- An insulating hood that holds the fixed upper contact of a 12 kV isolator above an earthed beam.
- Datum: the moving rod's vertical axis; heights from the switch base, mm.
- The contact is 40 in diameter, with its mouth at 838 and its top at 953. Two M6 screws hold it from above, 12 either side of the axis. Its 40 × 8 palm continues upward to 1,008.
- The 20 mm rod enters from below. A clear guard ends at 744.7.
- The beam's underside is at 795 and starts 112 behind the axis. Two M10 bolts come down through it, 141 behind and 24 either side. Their 14 mm holes allow centring.
- Creepage to the beam: at least 240, inside and out.
- Neighbouring poles: 210 apart.
- Short circuit pushes the contact sideways with about 400 N.
- 6,000 a year, indoors.

The surface path sets the height, and the sheds lengthen it outside. From the palm it runs 33 mm across the roof, 168 mm from the top at 963 mm down to the beam's level, and 54 mm back along the tail. Five of the six sheds lie on that path, each 13 mm deep and adding about 21 mm, so the outside gives some 360 mm. The inside route, across the roof, down the wall and back to the bolts' inserts, is the shorter: 26 + 168 + 76 = 270 mm.

I press it from SMC. The hood narrows upward by 1 in 30 on each side, so a single core draws out downward. Side walls are 7 mm. The roof is 10 mm because it carries the contact, with a slot for the palm and two 6.6 mm screw holes.

A hollow tail runs back under the beam and ends in a flat seat, with two 20 mm holes for threaded inserts. A 400 N side push pulls on a bolt with 400 × 128/48 = 1.1 kN and tries to slide the seat there with 400 × 141/48 = 1.2 kN. In 14 mm holes only friction holds that. At a coefficient of 0.15 each bolt must clamp with 1.2/0.15 + 1.1 = 9 kN, about a third of what a fully tightened M10 of class 8.8 gives.

The part in build123d (millimetres):

```python
"""Bell."""

from math import atan2, cos, degrees, dist, radians, sin, tan
from build123d import *

O = (0, 0)
UP = (Align.CENTER, Align.CENTER, Align.MIN)
CUT = Mode.SUBTRACT
SIDES = (-1, 1)
DRAFT = 1
PLAY = 0.3
CLEAR = {4: 4.5, 5: 5.5, 6: 6.6, 8: 9, 10: 11, 12: 13.5}
HEAD_DEPTH = 198
BEAM_X = -148
TOP_BEAM_Z = 795
BELL_BOLT = (-169, 24)
ROD_X = -310
BELL_Z = 745
BELL_TOP = 963
WALL = 10
SHEDS = (760, 816, 852, 888, 924, BELL_TOP - 4.5)
BAR_W = 40
PALM_T = 8
CONTACT_SCREW_Y = 12
INSERT_D = 20


def polar(at, r, angle):
    return at[0] + r * cos(radians(angle)), at[1] + r * sin(radians(angle))


def bearing(a, b):
    return degrees(atan2(b[1] - a[1], b[0] - a[0]))


def swung(point, angle, about=O):
    return polar(about, dist(about, point), bearing(about, point) + angle)


def outline(*corners, mode=Mode.ADD):
    """Draws a polygon in the open sketch; a corner's third number is its radius."""
    with BuildSketch() as shape:
        turning = sum(a[0] * b[1] - a[1] * b[0] for a, b in zip(corners, corners[1:] + corners[:1]))
        Polygon(*[c[:2] for c in corners][:: 1 if turning > 0 else -1], align=None)
        for x, y, radius in (c for c in corners if len(c) == 3):
            fillet(shape.vertices().sort_by_distance((x, y, 0))[0], radius)
    add(shape.sketch, mode=mode)


def oblong(x0, x1, y0, y1, *radius, mode=Mode.ADD):
    outline(*[(x, y, *radius) for x, y in ((x0, y0), (x1, y0), (x1, y1), (x0, y1))], mode=mode)


def prism(plane, u0, u1, v0, v1, length, taper=0, mode=Mode.ADD):
    """Adds or cuts a block that stands on the plane; a negative taper widens it."""
    with BuildSketch(plane) as foot:
        oblong(u0, u1, v0, v1)
    with BuildSketch(plane.offset(length)) as head:
        less = abs(length) * tan(radians(taper))
        oblong(u0 + less, u1 - less, v0 + less, v1 - less)
    loft([foot.sketch, head.sketch], ruled=True, mode=mode) if taper else extrude(foot.sketch, length, mode=mode)


def drill(d, at, way, depth):
    with Locations(Plane(at, z_dir=way)):
        Cylinder(d / 2, depth, align=UP, mode=CUT)


def bell_section(z, more=0):
    """A square with crowned sides and round corners, which narrows upward."""
    half = 60 - (z - BELL_Z) / 30 + more
    with BuildSketch(Plane.XY.offset(z)) as section:
        with BuildLine():
            for a in range(0, 360, 90):
                ThreePointArc(swung((half - 4, 4 - half), a), polar(O, half, a), swung((half - 4, half - 4), a))
        make_face()
        fillet(section.vertices(), half / 2)
    return section.sketch


BELL_HOLES = [*[(INSERT_D, (BELL_BOLT[0] - ROD_X, s * BELL_BOLT[1], TOP_BEAM_Z), (0, 0, -1), WALL) for s in SIDES],
              *[(CLEAR[6], (0, s * CONTACT_SCREW_Y, BELL_TOP), (0, 0, -1), WALL) for s in SIDES]]
TAIL_SEAT, TAIL_END = -HEAD_DEPTH - ROD_X, BEAM_X - ROD_X


def bell_core():
    with BuildPart() as core:
        loft([bell_section(z, -7) for z in (BELL_Z - 1, BELL_TOP - WALL)])
        prism(Plane.XY.offset(TOP_BEAM_Z - WALL), 20, TAIL_END - 7, -42, 42, -45, -DRAFT)
        prism(Plane.XY.offset(BELL_TOP), -BAR_W / 2 - PLAY, BAR_W / 2 + PLAY, -PALM_T / 2 - PLAY, PALM_T / 2 + PLAY, -WALL, -DRAFT)
    return core.part


drilled = BELL_HOLES

rows = [(BELL_Z, 0), *[(z + dz, more) for z in SHEDS for dz, more in ((-4.5, 0), (-1.5, 13), (1.5, 13), (4.5, 0))]]
with BuildPart() as bell:
    loft([bell_section(*row) for row in rows], ruled=True)
    with BuildSketch(Plane.YZ):  # the tail, along which the lowest shed runs on
        flank = ((49, BELL_Z), (49, 756), (55, 757), (55, 762), (53, 763), (53, TOP_BEAM_Z - 1.5))
        outline((0, TOP_BEAM_Z - 0.5), *[(s * y, z) for s in SIDES for y, z in flank[::s]])
    extrude(amount=TAIL_END)
    prism(Plane.XY.offset(TOP_BEAM_Z), TAIL_SEAT, TAIL_END, -45, 45, -3)
    add(bell_core(), mode=CUT)
    for hole in drilled:
        drill(*hole)

result = bell.part
```
